On the end cap of a robot's last joint, a round teach button comes up through a flat ABS panel, 57 mm across, and the cut edge of the panel's 20.6 mm hole needs a neat surround. The button is 20 mm in diameter, sealed in itself, and its top stands 6 mm above the panel. It must stay easy to press with a gloved finger, and the panel's rim must stay free so that it can be lifted for service. Loads are only stray knocks; 500 are made a year.

The surround is a low ring glued to the panel. ABS matches the panel, so one adhesive suits both faces, and moulding gives the sloped visible surface without further work, as the ring is cored from below.

The ring is 43 mm across, which leaves 7 mm of panel free on each side for lifting. It is 4 mm high, so the button still stands 2 mm above it for a gloved finger. The top is flat out to 30 mm and then falls in two slopes to a 1.5 mm rim, which lets knocks slide off.

The bore opens from 20.2 mm at the panel to 20.6 mm at the top. This clears the button by 0.1 mm a side at the tightest place, hides the hole's edge and serves as draft. The gate sits at the outer rim.

A solid ring is 4 mm thick round the bore, 0.5 mm over the usual limit for ABS. Its 1.5 mm rim freezes before this thick part is packed, so the visible top is likely to sink. The underside therefore has a groove from 23.4 to 38.2 mm in diameter, with slightly drafted sides. It is 2.5 mm deep out to 30 mm, and its floor then slopes with the top to a depth of 1.5 mm at 38 mm. This leaves 1.5 mm of ABS above it and about as much beside the bore, so the thick part is gone. The thickest place left is 2.2 mm, above the outer land. Two lands stay on the panel for the adhesive, 1.4 and 2.4 mm wide.

The part in CadQuery (millimetres):

```python
"""Button bezel."""

import cadquery as cq

BEZEL_D = 43
BEZEL_H = 4
BUTTON_D = 20


def bezel_profile():
    """The groove in the underside leaves 1.5 under the visible top, which would sink over a solid ring."""
    groove = [(BUTTON_D + 3.4, 0), (BUTTON_D + 3.6, BEZEL_H - 1.5), (BEZEL_D - 13, BEZEL_H - 1.5), (BEZEL_D - 5, 1.5), (BEZEL_D - 4.8, 0)]
    return [(BUTTON_D + 0.2, 0), *groove, (BEZEL_D, 0), (BEZEL_D, 1.5), (BEZEL_D - 5, 3), (BEZEL_D - 13, BEZEL_H), (BUTTON_D + 0.6, BEZEL_H)]


def make_bezel():
    return (
        cq.Workplane("XZ")
        .polyline([(d / 2, z) for d, z in bezel_profile()])
        .close()
        .revolve(360, (0, 0), (0, 1))
    )


result = make_bezel()
```
